Under the deck of a robot carriage, a welded well holds the gearhead that turns a 4 m column. This part is the well's bottom, and the gearhead's output is fixed to it. Datum: the slew axis and the output's end face.

- Well: side plates 400 apart inside (y), end plates 460 apart (x).
- Output: 300 diameter, 16 M12 threads 22 deep on a 260 circle, first at 11.25°; one 8 mm pin hole at (0, 130). Its pin, 8 × 20 with a 10 long shank, must not be pressed into the gearhead.
- The end face lies 65 below the carriage blocks' seats and parallel to them.
- The gearhead's 380 body turns 15 above the end face. Room below: 35.
- Leads of 36, 28 and 30 mm come in level from below and rise through the gearhead's 110 bore.
- Load: 30 kN·m tilting, 3.8 kN·m slewing torque.
- The well is open to dust and wet from above. 20 a year.

It has to hold a tilting column square to the carriage's rails. Welding would pull any finished seat out of true, so I laser-cut the plate from S355, weld it in, and mill the seat in the same frame as the blocks' seats. The pin's hole is drilled and reamed to 8 H7 along with the seat, because a laser can't cut a press fit in 25 mm plate.

The plate fills the well, 460 × 400 mm, and is 25 mm thick. A recess 3 mm deep and 300.15 mm across centres the output. That leaves 22 mm under it, enough for the pin's 10 mm shank, and M12 × 40 screws from below get 18 mm of thread.

Friction carries the torque: 16 × 45 kN × 0.15 × 0.13 m = 14 kN·m against 3.8. Tilting adds 4 × 30 / (16 × 0.26) = 29 kN to the worst screw, still under its 45 kN preload.

The 170 mm centre hole gives the leads room to bend upwards. Four 6.6 mm holes near the corners drain the well.

The part in CadQuery (millimetres):

```python
"""Well floor. The origin is on the slew axis at the plate's underside, Z up; the output's end face sits at z = 22."""

import cadquery as cq

CLEAR = {3: 3.4, 4: 4.5, 5: 5.5, 6: 6.6, 8: 9, 10: 11, 12: 13.5, 16: 18, 20: 22, 24: 26}
WIDE_PLAY = 0.3
LEAD = 0.5
GEAR_PIN = (8, 20)

SLEW_GEAR_OUTPUT = (300, 95)
SLEW_GEAR_OUT_BOLTS = (260, 16, 12)
FRAME_Y = 200
WELL_X = 230
FLOOR_T = 25
FLOOR_BORE = 170
FLOOR_DRAINS = (380, 330)
PILOT = 3

bolt_circle, bolt_count, _ = SLEW_GEAR_OUT_BOLTS

plate = (
    cq.Workplane("XY")
    .box(2 * WELL_X, 2 * FRAME_Y, FLOOR_T, centered=(True, True, False))
    .faces(">Z").workplane(origin=(0, 0, 0))
    .hole(FLOOR_BORE)
)

# A bore with a lead-in and a shoulder.
plate = (
    plate.faces(">Z").workplane(origin=(0, 0, 0))
    .hole(SLEW_GEAR_OUTPUT[0] + WIDE_PLAY / 2, PILOT)
    .faces(">Z").edges("%CIRCLE").chamfer(LEAD)
)

# The points of a reducer's bolt circle.
plate = (
    plate.faces(">Z").workplane(origin=(0, 0, 0))
    .polarArray(bolt_circle / 2, 180 / bolt_count, 360, bolt_count)
    .hole(CLEAR[12])
)

# The diamond pin between two of the screws in a reducer's output; its relieved sides face toward and away from the pilot.
plate = (
    plate.faces(">Z").workplane(origin=(0, 0, 0))
    .pushPoints([(0, bolt_circle / 2)])
    .hole(GEAR_PIN[0])
)

result = (
    plate.faces(">Z").workplane(origin=(0, 0, 0))
    .rarray(*FLOOR_DRAINS, 2, 2)
    .hole(CLEAR[6])
)
```
